This is the fixed half of a fold hinge for a drone's nose and tail arms. Datum: the arm's axis at the joint face, x outward.

- Body: two plastic shells grip it 20 mm above and below the axis, through a window for a shank 36 mm wide. M6 x 14 screws enter from both sides at x -28 and -56; the shells take 5 mm of their length. The body's end face is at x -10.
- Arm: folds down 90° on an 8 mm pin at x 0, 29 mm below the axis, and must stop there. Bushes are 10 mm outside with 0.95 mm flanges; the arm's ears stand 32 mm apart. Its neck is 34 mm across, with a flat 17.4 mm below the axis that can meet a stop.
- Lock: a sleeve on the arm has an inner cone, 47.7 mm at x 23, narrowing 1:5 outward. It needs something to wedge on above the neck.
- A 9.5 mm cable bundle passes through and bends with the fold.

Rotor thrust is 134 N at x 312. Make 20,000 a year, for outdoor use.

Thrust bends the joint by 134 x 0.312 = 42 N m. The pin lies on the pulled side, about 45 mm from where the faces press, so it carries some 930 N. Beside the bush, a 30 mm wide lug with 5 mm of metal on either side sees about 3 MPa. Bending at the lug's root is higher and is to be tested.

A hollow shape with lug, collar and tongue would cost long milling, so it is die-cast in A380. The shank's flats, the lug's sides, the bush bore and the threads are cut afterwards. The lug's sides can't stay as cast: with the bush flanges the lug is 31.9 mm wide between ears 32 mm apart, and a cast width can vary by more than that 0.1 mm. So the casting has 0.5 mm of stock on each side of the lug, which is faced to 30 mm, +0/-0.1, along with the bush bore. A gap left as cast between the ears could use up the same 0.1 mm, so the arm's designer is asked to mill it to 32 mm, +0.1/-0.

The shank is cored to 29 mm square for the cables. Inner ribs thicken it to 9.5 mm at the screws, which gives M6 its 9 mm of thread. Pockets beside the holes avoid thick metal.

The tongue reaches to x 33, curved round the neck, with the sleeve's 1:5 cone on its outside. A heel on the lug stops the arm at 90°. The lug's back is cut flat to clear the body, and the cable mouth is rounded where the bundle bends.

CAD program (FreeCAD, mm):

```python
"""End root. x runs outward along the arm; y points down, toward the pin."""

import math

import FreeCAD as App
import Part
from FreeCAD import Vector

DRAFT = 1
PIN_Y = 29
BUSH_D = 10
LUG_R = 10
LUG_Z = 15
END_FOLD = 90
SHANK_X, SHANK_Y, SHANK_Z, COLLAR_X, COLLAR_D = -66, 18, 20, -9, 48.2
ROOT_HOLES, ROOT_RIB_X, ROOT_RIB_Y, ROOT_RIB_Z = [(-28, 0), (-56, 0)], -20, 6, 10.5
ROOT_POCKETS = [(-50, -34), (SHANK_X - 4, -62)]
TONGUE_END = 33
CHEEK_Y = 17.4
CONE_X, CONE_D, CONE_TAPER = 23, 47.7, 1 / 5  # the sleeve wedges on the tongue, and can screw 3 mm further on as the cone wears
ORIGIN = Vector(0, 0, 0)
X_AXIS, Y_AXIS, Z_AXIS = Vector(1, 0, 0), Vector(0, 1, 0), Vector(0, 0, 1)
ALONG_X = App.Placement(ORIGIN, App.Rotation(Vector(1, 1, 1), 120))  # x, y, z become y, z, x


def tan(degrees):
    return math.tan(math.radians(degrees))


def outline(x0, x1, y0, y1, z, r=0):
    """Wire of a rectangle with round corners."""
    if not r:
        corners = [Vector(x0, y0, z), Vector(x1, y0, z), Vector(x1, y1, z), Vector(x0, y1, z)]
        return Part.makePolygon(corners + corners[:1])
    centres = [(x0 + r, y0 + r), (x1 - r, y0 + r), (x1 - r, y1 - r), (x0 + r, y1 - r)]
    arcs = []
    for i, (x, y) in enumerate(centres):
        angles = [math.radians(180 + 90 * i + turn) for turn in (0, 45, 90)]
        arcs.append([Vector(x + r * math.cos(t), y + r * math.sin(t), z) for t in angles])
    edges = []
    for last, arc in zip(arcs[-1:] + arcs[:-1], arcs):
        edges.append(Part.LineSegment(last[2], arc[0]).toShape())
        edges.append(Part.Arc(*arc).toShape())
    return Part.Wire(edges)


def pad(x0, x1, y0, y1, z0, z1, r=0, draft=DRAFT, on=App.Placement()):
    """Block from z0 to z1 that narrows toward z1."""
    inset = abs(z1 - z0) * tan(draft)
    start = outline(x0, x1, y0, y1, z0, r)
    end = outline(x0 + inset, x1 - inset, y0 + inset, y1 - inset, z1, max(r - inset, 0.3) if r else 0)
    return Part.makeLoft([start, end], True, True).transformed(on.toMatrix())


def revolved(*profile):
    """Revolves a profile of (radius, x) points about the x axis."""
    points = [Vector(x, r, 0) for r, x in profile]
    shape = Part.Face(Part.makePolygon(points + points[:1])).revolve(ORIGIN, X_AXIS, 360)
    return shape.rotated(ORIGIN, X_AXIS, 20)  # the seam lies where later cuts take it away


def bell_mouth(d, r, sweep=360):
    """Rounds the mouth of a bore that runs from x = 0 inward, over an arc that starts at +z."""
    k = r * (1 - math.sqrt(0.5))
    a, b, c = Vector(-r, 0, d / 2), Vector(-k, 0, d / 2 + k), Vector(0, 0, d / 2 + r)
    sides = Part.makePolygon([c, Vector(0, 0, d / 2 - 1), Vector(-r, 0, d / 2 - 1), a])
    corner = Part.Wire([Part.Arc(a, b, c).toShape()] + sides.Edges)
    return Part.Face(corner).revolve(ORIGIN, Vector(-1, 0, 0), sweep)


def cone_r(x):
    return (CONE_D - (x - CONE_X) * CONE_TAPER) / 2


roll = 90
back = COLLAR_X + 0.6

shank = App.Placement(ORIGIN, App.Rotation(X_AXIS, roll))
fold = App.Rotation(Z_AXIS, END_FOLD)
heel = [Vector(0, PIN_Y, 0) + fold.multVec(p) for p in (Vector(0, 0.1 - LUG_R, 0), Vector(6, CHEEK_Y - PIN_Y, 0))]

hollow = pad(-14.5, 14.5, -14.5, 14.5, SHANK_X, ROOT_RIB_X, 7, 0.6, shank * ALONG_X)
for turn in (0, 180):
    turned = App.Placement(ORIGIN, App.Rotation(Z_AXIS, turn))
    hollow = hollow.cut(pad(-ROOT_RIB_Y, ROOT_RIB_Y, ROOT_RIB_Z, 20, SHANK_X, ROOT_RIB_X, 2, -0.6, shank * ALONG_X * turned))
hollow = hollow.fuse(pad(-14.7, 14.7, -14.7, 14.7, 0, ROOT_RIB_X, 9.5, 0.6, ALONG_X)).removeSplitter()

root = revolved((17.1, 0), (COLLAR_D / 2, 0), (cone_r(CONE_X) - 0.01, CONE_X), (cone_r(TONGUE_END - 1) - 0.01, TONGUE_END - 1), (22.3, TONGUE_END), (17.45, TONGUE_END))
root = root.cut(pad(-8, 30, -30, 30, 0, 40, draft=-DRAFT, on=ALONG_X))
collar = revolved((0, 0), (COLLAR_D / 2, 0), (COLLAR_D / 2 - abs(COLLAR_X) * tan(DRAFT), COLLAR_X), (0, COLLAR_X))
root = root.fuse(collar).removeSplitter()
root = root.fuse(pad(-SHANK_Y, SHANK_Y, -SHANK_Z - 0.9, SHANK_Z + 0.9, COLLAR_X, SHANK_X, 10, 0.6, shank * ALONG_X)).removeSplitter()

lug = [(back, 16), (0, 16), (0, CHEEK_Y + 0.3), (4.5, 20.2), *[(p.x, p.y) for p in heel], (0, PIN_Y + LUG_R - 0.1), (-7, PIN_Y + 7), (back, PIN_Y)]
lug_face = Part.Face(Part.makePolygon([Vector(x, y, -LUG_Z) for x, y in lug + lug[:1]]))
root = root.fuse(lug_face.extrude(Vector(0, 0, 2 * LUG_Z))).removeSplitter()
root = root.fuse(Part.makeCylinder(LUG_R, 2 * LUG_Z, Vector(0, PIN_Y, LUG_Z), Vector(0, 0, -1))).removeSplitter()

root = root.cut(hollow)
root = root.cut(bell_mouth(28, 2.8, 180))  # the loom bends over this edge
root = root.cut(Part.makeBox(back + LUG_R + 1, 12, 2 * LUG_Z, Vector(-LUG_R - 1, PIN_Y - 6, -LUG_Z)))
root = root.cut(pad(SHANK_Z + 1, 23.5, -11.5, 11.5, COLLAR_X, -7, 1, 2, ALONG_X))
for side in (1, -1):
    for x0, x1 in ROOT_POCKETS:
        root = root.cut(pad(x0, x1, -3.6, 3.6, side * (SHANK_Z + 1), side * (ROOT_RIB_Z + 2.5), 2, 2, shank))

for y in (SHANK_Z, -24):
    root = root.cut(Part.makeBox(COLLAR_X - SHANK_X, 24 - SHANK_Z, 2 * SHANK_Y, Vector(SHANK_X, y, -SHANK_Y)))
for x, z in ROOT_HOLES:
    root = root.cut(Part.makeCylinder(6 / 2, 2 * SHANK_Z, Vector(x, -SHANK_Z, z), Y_AXIS))
root = root.cut(Part.makeCylinder(BUSH_D / 2, 2 * LUG_Z, Vector(0, PIN_Y, -LUG_Z)))

result = root.removeSplitter()
Part.show(result)
```
